A small camera hangs between two upright plates in the nose of a quadcopter, and this piece joins it to each of them. The pilot tilts the camera by hand and it has to stay there in flight, with the motors' buzz kept off it as far as possible.

The plates are 1.5 mm thick with their inner faces 16.5 mm apart. Each has an oval opening of 8 × 6 mm, long way fore and aft. The camera is 14 mm wide and central, with an M2 thread each side on the opening's centre. The screw comes from outside, where the piece may not stand proud of the plate. Pilots also like to shift the camera fore and aft by a millimetre or so. It should push in by thumb, without glue. Make 1,000 a year; the printer here won't run soft filament.

Friction, damping and spacing can come from one soft piece, so I mould it in TPU.

The plug is 8.15 × 6.15 mm, 0.15 mm over the opening, and as long as the plate is thick, so it ends flush outside. A 0.3 mm lead-in helps it start. Inside, a boss 1.25 mm high fills the gap to the camera: (16.5 − 14) / 2. It overlaps the opening by 0.6 mm all round, which stops the insert going right through. The boss is domed, so it bears on the camera close round the screw.

The screw runs in a slot of 3.7 × 2.3 mm, which gives an M2 screw 1.7 mm of travel fore and aft. The mould parts under the boss's rim, and a pin forms the slot. Whether the friction holds the tilt in flight has to be tested.

The part in build123d (millimetres):

```python
"""Camera insert. z = 0 is the plate's inner face; the boss points up, toward the camera."""

from build123d import *

PLATE_T = 1.5
LEAD_IN = 0.3
SOFT_HOLE_D = 2.3  # width of the slot for the M2 screw
CAMERA_W = 14  # nano camera, one M2 thread on each side
CHEEK_Y = 9  # middle of each camera plate
INSERT_L, INSERT_W = 8, 6
INSERT_GRIP = 0.15  # the soft plug is this much larger than its opening, and goes in by thumb
BOSS_H = CHEEK_Y - PLATE_T / 2 - CAMERA_W / 2
BOSS_RIM = 0.6  # stops the insert against the plate
CROWN_H, CROWN_W, CROWN_R = 0.9, 1.4, 1.5  # the boss is domed, and bears on the camera close round the screw
PIVOT_SLOT_L = 3.7

with BuildPart() as insert:
    with BuildSketch():
        SlotOverall(INSERT_L + 2 * BOSS_RIM, INSERT_W + 2 * BOSS_RIM)
    extrude(amount=BOSS_H)
    chamfer(insert.edges().group_by(Axis.Z)[-1], CROWN_W, CROWN_H, reference=insert.faces().sort_by(Axis.Z)[-1])
    fillet(insert.edges().group_by(Axis.Z)[-1], CROWN_R)
    with BuildSketch():
        SlotOverall(INSERT_L + INSERT_GRIP, INSERT_W + INSERT_GRIP)
    extrude(amount=-PLATE_T)
    chamfer(insert.edges().group_by(Axis.Z)[0], LEAD_IN)
    with BuildSketch():
        SlotOverall(PIVOT_SLOT_L, SOFT_HOLE_D)
    extrude(amount=PLATE_T + BOSS_H, both=True, mode=Mode.SUBTRACT)

result = insert.part
```
